- Two of these members, one along each long side, form the base of a 35 kV outdoor fuse pole. They carry two insulator posts and bolt to the pole frame.
- Datum: middle of the base, at the posts' seat. The posts stand at x = ±300 mm. Each foot has four M10 bolts on a 95 mm square, which reach 22 mm below the seat.
- The frame below has M10 holes at x = ±385, y = ±47.5 mm.
- Room for the base: 900 x 160 mm.
- Cable leads may pull both posts outward at once, 250 N each, 465 mm above the seat.
- The contacts on the posts can follow 6 mm of spread. The posts' own bending uses 3 mm of it. They hold the fuse 525 mm above the seat on one post and 572 mm above it on the other.
- Rain and frost, -40 to +40 °C, years without maintenance.
- 6,000 a year.

The base has to be a stiff beam with flat seats, and a stock angle gives both. I take S355 angle, 40 x 40 x 5 mm, sawn to 810 mm, drilled in a jig, given two welded sleeves, then galvanised and painted.

Both leads together bend the base with 250 N x 0.465 m = 116 N·m, or 58 N·m a rail. At a bolt hole the section modulus is about 1,880 mm³, so the steel sees 31 MPa. Stiffness matters more: each post tilts by 58,000 x 300 / (205,000 x 55,600) = 0.00153 rad, which spreads the contacts, 525 and 572 mm above the seat, by 1.7 mm. That fits in the 3 mm left.

One flange lies under the feet and the other points down to the frame. This leaves 35 mm under the seat flange, where the bolts need 17 mm. The four frame bolts have to cross the same 35 mm of air. A tightened M10 pulls with over 20 kN, but 17.5 mm from the web the 5 mm flange yields at about 5 kN. So each frame bolt passes through a steel sleeve between flange and frame, 20 mm outside, 12 mm bore and 35 mm long. Even 30 kN would press it with only 150 MPa. A rolled leg may be 1 mm off, so the sleeves are cut to suit each batch of angle. They are welded to the flange before galvanising, round the side away from the web. The 7.5 mm gap at the web is too narrow for a torch, so sealant closes the seam there before painting.

All six 11 mm holes lie on one line, 17.5 mm from both the web and the toe, so a nut and its spanner clear the web.

The part in CadQuery (millimetres):

```python
"""Base rail, drawn upside down: z = 0 is the posts' seat, and +z points down to the frame.
y = 0 is the outer face, 70 mm from the middle of the base, and +y points inward."""

import cadquery as cq

RAIL, RAIL_T, RAIL_LENGTH, BASE_WIDTH = 40, 5, 810, 140  # square roots and toes
RAIL_BREAK = 0.4  # chamfer on the sawn ends
POST_X, FOOT_SQUARE, MOUNT_X = 300, 95, 385
M10_HOLE = 11
SLEEVE_D, SLEEVE_BORE = 20, 12  # welded under the flange, they carry the frame bolts' pull to the frame
RAIL_HOLES = [side * x for side in (-1, 1) for x in (POST_X - FOOT_SQUARE / 2, POST_X + FOOT_SQUARE / 2, MOUNT_X)]
RAIL_GAUGE = (BASE_WIDTH - FOOT_SQUARE) / 2

rail = (
    cq.Workplane("YZ")
    .polyline([(0, 0), (RAIL, 0), (RAIL, RAIL_T), (RAIL_T, RAIL_T), (RAIL_T, RAIL), (0, RAIL)])
    .close()
    .extrude(RAIL_LENGTH / 2, both=True)
    .faces("|X")
    .edges()
    .chamfer(RAIL_BREAK)
    .copyWorkplane(cq.Workplane("XY", origin=(0, 0, RAIL_T)))
    .pushPoints([(x, RAIL_GAUGE) for x in RAIL_HOLES])
    .hole(M10_HOLE)
    .pushPoints([(side * MOUNT_X, RAIL_GAUGE) for side in (-1, 1)])
    .circle(SLEEVE_D / 2)
    .circle(SLEEVE_BORE / 2)
    .extrude(RAIL - RAIL_T)
)

result = rail
```
